The hub joins two free-swinging blades to a drone's rotor shaft. Its underside is the datum, on the shaft's axis.

The shaft's end stands 4.5 mm above the datum: 1.4 mm in diameter, knurled, with two flats 1.1 mm apart. It is pressed in from below. A bush's flange lies 0.2 mm under the datum. The blades have eyes 6.4 mm across and 1.8 thick with 3.4 mm bores. They pivot 6 mm from the axis on opposite sides, and each must swing 105 degrees either way. A cap with a 1.2 mm plate covers them; its underside sits at 3.05 mm, it has a 4.3 mm hole in the middle, and two 1.4 x 4 mm screws pass through it on the pivots.

At 8,700 rpm the pair lifts 0.35 N and takes 3.8 mN m. Knocks are common. 800,000 a year.

Both blades need a firm pivot that is still cheap to take apart. I mould plate, posts and shaft socket as one piece in ABS, which takes thread-forming screws.

The plate is 1.1 mm thick and 6.6 wide, just covering the eyes. Posts of 3.2 mm give the blades 0.2 mm of play on the diameter. They stand 1.95 mm above the plate, so the cap lands on them and leaves each eye 0.15 mm free. The screws go down the posts' own 1.12 mm holes.

Between the eyes there is room for a boss of 5.2 mm, 0.2 mm clear of each. It narrows to a 4.2 mm spigot that centres the cap and lets the bore use the shaft's full 4.5 mm. That bore has flats to take the torque and is 1.37 mm across its round, to grip the knurl. A lead-in below helps the shaft to enter.

The part in build123d (millimetres):

```python
"""Hub."""

import math
from build123d import *

DRAFT = 1.0
PLAY = 0.2
LIGHT_GRIP = 0.03
SMALL_SCREW = (1.4, 4)
PILOT = 0.8  # pilot hole over screw diameter
SHAFT_D = 1.5
SHAFT_FLATS = 1.1
SHAFT_FLATS_L = 4.5
SHAFT_END_D = 1.4
BUSH_FLANGE_L = 0.5
POD_TOP = 23.3
HUB_Z, HUB_PLATE, HUB_W, HUB_BOSS_D, HUB_SPIGOT_D = POD_TOP + BUSH_FLANGE_L + PLAY, 1.1, 6.6, 5.2, 4.2
PIVOT_X = 6
PIVOT_D = 3.2
EYE_H = 1.8
EYE_PLAY = 0.15
CAP_Z = HUB_Z + HUB_PLATE + EYE_H + EYE_PLAY
CUT = Mode.SUBTRACT
SIDES = (1, -1)


def slope(degrees):
    return math.tan(math.radians(degrees))


def both(*spots):
    """Each spot on the left and on the right."""
    return [(side * x, y) for x, y in spots for side in SIDES]


def rounded(corners, legs):
    """A closed outline through the corners; one with a leg is rounded over that length each way."""
    corners, edges, ends = [Vector(c) for c in corners], [], []
    for k, (here, leg) in enumerate(zip(corners, legs)):
        ends.append([here + (other - here).normalized() * leg for other in (corners[k - 1], corners[(k + 1) % len(corners)])])
    for k, (here, leg) in enumerate(zip(corners, legs)):
        edges += [Edge.make_tangent_arc(ends[k][0], here - ends[k][0], ends[k][1])] if leg else []
        edges.append(Edge.make_line(ends[k][1], ends[(k + 1) % len(corners)][0]))
    return Wire(edges)


def grown(outline, by):
    """A counterclockwise polygon with its sides moved outward."""
    result = []
    for a, b, c in zip([outline[-1], *outline], outline, [*outline[1:], outline[0]]):
        m, n = (Vector(q[1] - p[1], p[0] - q[0]).normalized() for p, q in ((a, b), (b, c)))
        moved = Vector(b) + (m + n) * (by / (1 + m.dot(n)))
        result.append((moved.X, moved.Y))
    return result


def prism(outline, root, tip, draft=DRAFT, leg=0):
    """A drafted prism along z: it has the outline at its tip and grows toward its root."""
    if sum(a[0] * b[1] - b[0] * a[1] for a, b in zip(outline, [*outline[1:], outline[0]])) < 0:
        outline = outline[::-1]
    more = abs(root - tip) * slope(draft)
    return Solid.make_loft([rounded([(x, y, z) for x, y in grown(outline, by)], [leg and leg + by] * len(outline)) for z, by in ((root, more), (tip, 0))], ruled=True)


def pad(at, size, root, tip, draft=DRAFT, leg=0):
    """A drafted block about a spot, with that size at its tip."""
    return prism([(at[0] + i * size[0] / 2, at[1] + j * size[1] / 2) for i, j in ((-1, -1), (1, -1), (1, 1), (-1, 1))], root, tip, draft, leg)


def peg(at, d, root, tip, draft=DRAFT):
    """A drafted boss or core pin along z, with diameter d at its tip."""
    plane = Plane((*at, root), x_dir=(1, 0, 0), z_dir=(0, 0, tip - root))
    length = abs(tip - root)
    return Solid.make_cone(d / 2 + length * slope(draft), d / 2, length, plane) if draft else Solid.make_cylinder(d / 2, length, plane)


def turned(profile, legs=None, at=(0, 0)):
    """A body of revolution about an upright axis, from corners (r, z). Its seam looks to -x."""
    outline = rounded([(at[0] - r, at[1], z) for r, z in profile], legs or [0] * len(profile))
    return Solid.revolve(Face(outline), 360, Axis((*at, 0), (0, 0, 1)))


def shaft_end(grip, root, tip):
    """The shaft's end: its two flats drive the hub, its knurl keeps the hub on against the lift."""
    return peg((0, 0), SHAFT_END_D - grip, root, tip, 0) & pad((0, 0), (SHAFT_FLATS, 2 * SHAFT_D), root, tip, 0)


top = CAP_Z - HUB_Z
with BuildPart() as hub:
    with BuildSketch():
        SlotCenterToCenter(2 * PIVOT_X, HUB_W)
    extrude(amount=HUB_PLATE)
    r = HUB_BOSS_D / 2
    add(turned([(0, 0.5), (r, 0.5), (r, top), (HUB_SPIGOT_D / 2, top), (HUB_SPIGOT_D / 2 - 0.1, SHAFT_FLATS_L), (0, SHAFT_FLATS_L)]))
    add([peg(at, PIVOT_D, 0.5, top, 0) for at in both((PIVOT_X, 0))])
    add([peg(at, PILOT * SMALL_SCREW[0], top, 0, 0) for at in both((PIVOT_X, 0))], mode=CUT)
    add(shaft_end(LIGHT_GRIP, 0, SHAFT_FLATS_L), mode=CUT)
    add(peg((0, 0), SHAFT_FLATS - 0.1, -0.1, 0.6, 35), mode=CUT)  # lead-in

result = hub.part
```
